A transport robot rolls on four bought swivel castors. Each needs a flat seat under the end of a steel rocker beam.
- Castor: top plate 135 × 110 mm, holes for M8 on 105 × 80 mm, axle 75 mm below the seat, trail 25 mm.
- Beam: 20 mm thick, on edge, crossing above the seat's middle. On the rear castors it runs along the 110 mm side, on the front ones along the 135 mm side.
- Load: 3 kN upward at the wheel in a hard stop, with 0.9 kN sideways at the axle from a floor step, in any direction.
- A castor must come off from below, with nothing to hold on top.
- Dry indoor floors, 800 a year.

The castor must unscrew from below, so the threads belong in the seat itself. An 8 mm plate of S355 takes four M8 threads through its full thickness and welds to the beam. A 16 mm screw through the castor's 8 mm plate fills them exactly.

The outline copies the castor's plate, 135 × 110 mm with 10 mm corners, so the whole plate is backed. The nearest holes lie 40 mm from the centreline, well clear of the 20 mm beam and its welds.

The worst moment is 3,000 × 25 + 900 × 75 = 142 N m. Across the 110 mm width it gives 142,000 / (110 × 8² / 6) = 121 MPa beside the beam, a third of yield, even without help from the castor's own plate. It is a flat laser-cut blank; only the threads are added.

The part in OpenSCAD (millimetres):

```openscad
// Caster pad.

$fn = 96;

caster_plate = [135, 110];
caster_pitch = [105, 80];
pad_t = 8;
corner_r = 10;
hole_d = 8;
eps = 0.01;

module rounded_rectangle(size, r) {
    offset(r = r)
        square([size[0] - 2 * r, size[1] - 2 * r], center = true);
}

// Four points on a rectangle.
module grid(size) {
    for (a = [-1, 1], b = [-1, 1])
        translate([a * size[0] / 2, b * size[1] / 2])
            children();
}

linear_extrude(height = pad_t)
    difference() {
        rounded_rectangle(caster_plate, corner_r);
        grid(caster_pitch)
            circle(d = hole_d);
    }
```
